- Stands between a drip tray and the saddle that holds one end of a glass laser tube, and lets a technician centre the beam.
- Datum: the tray's floor, the saddle's rear face (x = 0, with the saddle on the -x side), and the tube's axis (y = 0).
- Saddle: 52 mm wide, 24 mm thick along the tube, with two M5 threads at y = ±14, 32 mm above the floor.
- Tray: two M5 threads at x = 20, y = ±14.
- Adjustment: 4 mm each way in height and sideways, each on its own.
- Load: 25 N, 12 mm from the saddle's rear face.
- Room: the tray's rear side is 32 mm behind the axis; a hose lies 41 mm ahead of it; the tube's underside is 62 mm above the tray's floor.
- Dry as a rule, wet after a leak. 600 a year.

Two directions of adjustment suggest an angle with slots in both legs. The upright's slots run vertically and the foot's run sideways, so height and side are set one after the other. Each slot is 13.5 x 5.5 mm: the M5 clearance plus 4 mm each way.

I cut it by laser from 2 mm DC01 and make one bend with a 2 mm inside radius. It is then painted, so that a leak doesn't rust it. The width is 52 mm, like the saddle. At full sideways shift it reaches 30 mm from the axis and stays clear of the tray's side.

The foot is 32 mm long, so its screws stand well clear of the bend. The tube lies 60 mm over the foot, so they are turned from behind, with the short arm of an angled hex key. The upright is 46 mm high, which leaves metal over the raised end of its slots.

The tube's 25 N at 12 mm bends the upright with 0.3 N m. Across the slots, 41 mm of width remains: 300 / (41 × 2² / 6) = 11 MPa, which is little for DC01. Over the 32 mm up to the screws the upright leans by 300 × 32 / (210 000 × 41 × 2³ / 12) = 0.0017 rad, which lowers the tube by 12 × 0.0017 = 0.02 mm, so a single bend is stiff enough without gussets.

The model, in build123d:

```python
"""Tube bracket."""

import math
from functools import cache
from build123d import *

T2 = 2
TUBE = 40
ADJUST = 4
BRACKET_HALF, BRACKET_YS, BRACKET_FOOT, BRACKET_SCREW_Z = 26, (-14, 14), 20, 680  # slotted angle behind each saddle
BRIDGE_Z = 606
DRIP_Z = BRIDGE_Z + TUBE + T2
CLEAR = {3: 3.4, 4: 4.5, 5: 5.5, 6: 6.6, 8: 9, 10: 11, 12: 12.5, 16: 17.5}
Z = Vector(0, 0, 1)
CUT = Mode.SUBTRACT


def outline(points):
    """A face through the points (u, v), or (u, v, corner radius)."""
    corners, edges = [], []
    for before, here, after in zip([points[-1], *points], points, [*points[1:], points[0]]):
        p = Vector(*here[:2])
        a, b = (Vector(*before[:2]) - p).normalized(), (Vector(*after[:2]) - p).normalized()
        if len(here) == 2:
            corners.append((p, None, p))
        else:
            half = math.radians(a.get_angle(b)) / 2
            run = here[2] / math.tan(half)
            corners.append((p + a * run, p + (a + b).normalized() * (here[2] / math.sin(half) - here[2]), p + b * run))
    for (start, mid, end), (following, _, _) in zip(corners, [*corners[1:], corners[0]]):
        if mid is not None:
            edges.append(Edge.make_three_point_arc(start, mid, end))
        if (following - end).length > 1e-6:
            edges.append(Edge.make_line(end, following))
    face = Face(Wire(edges))
    return face if face.normal_at().Z > 0 else -face


def shifted(points, t):
    """The line that runs t to the right of the points."""
    ways = [(Vector(*b) - Vector(*a)).normalized().cross(Z) for a, b in zip(points, points[1:])]
    moved = [Vector(*p) + (a + b) * (t / (1 + a.dot(b))) for p, a, b in zip(points, [ways[0], *ways], [*ways, ways[-1]])]
    return [(p.X, p.Y) for p in moved]


def bent(points, t):
    """Section of a sheet t thick that lies to the right of the points, with an inside radius of t at each bend."""
    left, right = list(points), shifted(points, t)
    for k in range(1, len(points) - 1):
        a, b, c = (Vector(*p) for p in points[k - 1:k + 2])
        turns_right = (b - a).cross(c - b).Z < 0
        left[k], right[k] = (*left[k], 2 * t if turns_right else t), (*right[k], t if turns_right else 2 * t)
    return outline(left + right[::-1])


def section(face, plane, start, end, mode=Mode.ADD):
    """Extrudes a face on Plane.XY, YZ or XZ from start to end, along z, x or y."""
    way = Vector(*(abs(v) for v in plane.z_dir))
    extrude(Pos(way * start) * (plane * face), end - start, dir=way, mode=mode)


@cache
def make_tube_bracket():
    """The saddle lies on x = 0; it slides up and down in the upright's slots, and the foot slides sideways on the tray.

    z is measured from the floor that the machine stands on; the tray's floor is at DRIP_Z, 648.
    """
    slot = CLEAR[5] + 2 * ADJUST
    with BuildPart() as bracket:
        section(bent([(BRACKET_FOOT + 12, DRIP_Z), (0, DRIP_Z), (0, BRACKET_SCREW_Z + 14)], T2), Plane.XZ, -BRACKET_HALF, BRACKET_HALF)
        with BuildSketch(Plane.YZ):
            with Locations(*[(y, BRACKET_SCREW_Z) for y in BRACKET_YS]):
                SlotOverall(slot, CLEAR[5], rotation=90)
        with BuildSketch(Plane.XY.offset(DRIP_Z)):
            with Locations(*[(BRACKET_FOOT, y) for y in BRACKET_YS]):
                SlotOverall(slot, CLEAR[5], rotation=90)
        extrude(amount=T2, mode=CUT)
    return bracket.part


result = make_tube_bracket()
```
